- Job: front rail of a two-top classroom table. It carries the front of both tops and ties two leg frames together.
- Datum: the rail's upper front edge, at mid-length.
- Legs: their facing sides stand 1,130.3 mm apart. At each end two bolts arrive 12.7 and 50.8 mm down, 15.9 mm back. Their nuts, with 17 mm heads, go in by hand from behind. They bear on 3 mm end plates, which are made apart and welded inside the rail's open ends, flush with them.
- Flat top: lies on the rail. Three 4.8 mm wood screws go up into it at x = 40, 270 and 500 mm, 25.4 mm back, with a straight screwdriver.
- Hinges: ten 4.8 mm sheet metal screws enter the front face 12.1 mm down, at x = ±82.55, ±184.15, ±285.75, ±387.35 and ±488.95 mm.
- Load: 700 N anywhere along it.
- Room: thighs pass below, so at most 70 mm deep.
- Dry classroom, kicks. 1,000 a year.

The nuts and the screwdriver both need to get inside, so a closed tube is out. I fold a lipped channel from 2 mm S235 sheet, laser-cut first, with its mouth to the rear. It is 63.5 mm deep and 50.8 mm wide; 12.7 mm lips stiffen the flanges' free edges.

The worst place for 700 N is near mid-span at a screw hole: 197 N m on about 6,200 mm³, or 32 MPa.

The upper flange has 6.5 mm holes for the 4.8 mm screws, which lets the board's pilot holes stray a little. Below each one a 13 mm hole in the lower flange lets the screwdriver through. The hinge screws cut their own thread in 3.8 mm pilot holes in the web.

The flange holes are repeated on the left, where no screw uses them.

The part in CadQuery (millimetres):

```python
"""Hinge channel."""

import cadquery as cq

IN = 25.4
APRON = 2.5 * IN
CHANNEL_L, CHANNEL_W, LIP = 44.5 * IN, 2 * IN, 0.5 * IN
SHEET_T, BEND_R = 2, 2  # 14 gauge
CHANNEL_SCREW_XS, DRIVER_HOLE = (40, 270, 500), 13  # to both sides of the middle
WIDE_HOLE = 6.5  # in the upper flange, as the board's pilot holes may stray
SHEET_PILOT = 3.8
HINGE_L = 21 * IN
HINGE_END = 0.5 * IN
HINGE_HOLES, HINGE_PITCH, HINGE_HOLE_AT = 11, 2 * IN, 9.5
KNUCKLE_R = 2.6
HINGE_X = CHANNEL_L / 2 - HINGE_END - HINGE_L / 2
HINGE_HOLE_XS = [(k - HINGE_HOLES // 2) * HINGE_PITCH for k in range(HINGE_HOLES)]
LEAF_SCREW_XS = [side * HINGE_X + x for side in (-1, 1) for x in HINGE_HOLE_XS[1::2]]  # into the channel, between those in the tops
LEAF_SCREW_DROP = KNUCKLE_R + HINGE_HOLE_AT


def make_channel():
    """Lipped channel along x, open toward +y; the origin is on its upper outer edge."""
    inside = (
        cq.Workplane("XY")
        .box(CHANNEL_L, CHANNEL_W - 2 * SHEET_T, APRON - 2 * SHEET_T)
        .edges("|X")
        .fillet(BEND_R)
    )
    opening = cq.Workplane("XY").box(CHANNEL_L, CHANNEL_W, APRON - 2 * LIP).translate((0, CHANNEL_W / 2, 0))
    channel = (
        cq.Workplane("XY")
        .box(CHANNEL_L, CHANNEL_W, APRON)
        .edges("|X")
        .fillet(BEND_R + SHEET_T)
        .cut(inside)
        .cut(opening)
        .translate((0, CHANNEL_W / 2, -APRON / 2))
    )
    for z, d in ((0, WIDE_HOLE), (SHEET_T - APRON, DRIVER_HOLE)):  # screws above, their driver below
        holes = (
            cq.Workplane("XY", origin=(0, CHANNEL_W / 2, z))
            .pushPoints([(side * x, 0) for side in (-1, 1) for x in CHANNEL_SCREW_XS])
            .circle(d / 2)
            .extrude(-SHEET_T)
        )
        channel = channel.cut(holes)
    return channel


leaf_holes = (
    cq.Workplane("XZ")
    .pushPoints([(x, -LEAF_SCREW_DROP) for x in LEAF_SCREW_XS])
    .circle(SHEET_PILOT / 2)
    .extrude(-SHEET_T)
)

result = make_channel().cut(leaf_holes)
```
